- This is the arm of a hand brake on an indexing head for milling machines. It joins a ball knob to the hub that turns the brake's screw.
- Hub: a flat seat 11.5 mm across, 12.7 mm from the screw's axis measured along the arm. The arm rises 20 degrees out of the plane in which it swings. An M8 stud stands 12 mm out of the seat.
- Knob: an M5 thread 7.5 mm deep in a flat foot 12 mm across. The knob's centre lies 8 mm beyond the foot.
- Load: up to 150 N by hand at the knob's centre. This must give the screw at least 9.9 N m.
- It works among chips and coolant.
- 600 are needed a year.

To get 9.9 N m from 150 N, the knob must swing at 66 mm. Along an arm that rises 20 degrees this is 70.2 mm. The hub takes 12.7 mm of it and the knob 8 mm, so the lever is 50 mm long between its two seats.

It is turned from 42CrMo4 and blackened. The shank tapers from 12 mm at the knob, the size of its foot, to 11 mm at the hub, where it rests on the 11.5 mm seat. The M8 thread is 14 mm deep for 12 mm of stud, so the lever's face seats before the stud bottoms. The M5 end is 7 mm long for the same reason.

The weakest section is the 3.9 mm neck where the M5 thread ends. Without any help from the knob's foot it sees 150 N × 8 mm / 5.8 mm³, about 205 MPa, which the alloy steel can carry.

The model, in FreeCAD:

```python
"""Brake lever."""

import FreeCAD as App
import Part
from FreeCAD import Vector

COARSE = {4: 0.7, 5: 0.8, 6: 1, 8: 1.25, 10: 1.5, 12: 1.75}

ARM_L = 50
ARM_STUD = (8, 12)  # the M8 stud's length in the hub and in the lever
# The outline (r, z) from z = 0 upward, edges broken
BRAKE_LEVER = [
    (0, 0),
    (5.2, 0),
    (5.503, 0.3),
    (5.997, ARM_L - 0.3),
    (5.7, ARM_L),
    (2.5, ARM_L),
    (2.5, ARM_L + 6.7),
    (2.2, ARM_L + 7),
    (0, ARM_L + 7),
]


def turned(outline):
    points = [Vector(r, 0, z) for r, z in outline]
    half = Part.Face(Part.makePolygon(points + points[:1]))
    return half.revolve(Vector(0, 0, 0), Vector(0, 0, 1), 360)


def tapped(d, depth):
    """Blind threads, with two pitches of drilled hole under them."""
    thread = Part.makeCylinder(d / 2, depth)
    drilled = Part.makeCylinder(round(d - COARSE[d], 1) / 2, depth + 2 * COARSE[d])
    return thread.fuse(drilled)


def relief(d, z):
    """The groove in which a thread ends at the shoulder z."""
    pitch = COARSE[d]
    base = Vector(0, 0, z)
    ring = Part.makeCylinder(d, 2 * pitch, base)
    return ring.cut(Part.makeCylinder(round(d - 1.4 * pitch, 1) / 2, 2 * pitch, base))


part = turned(BRAKE_LEVER)
part = part.cut(tapped(8, ARM_STUD[1] + 2))
part = part.cut(relief(5, ARM_L))

result = part.removeSplitter()
Part.show(result)
```
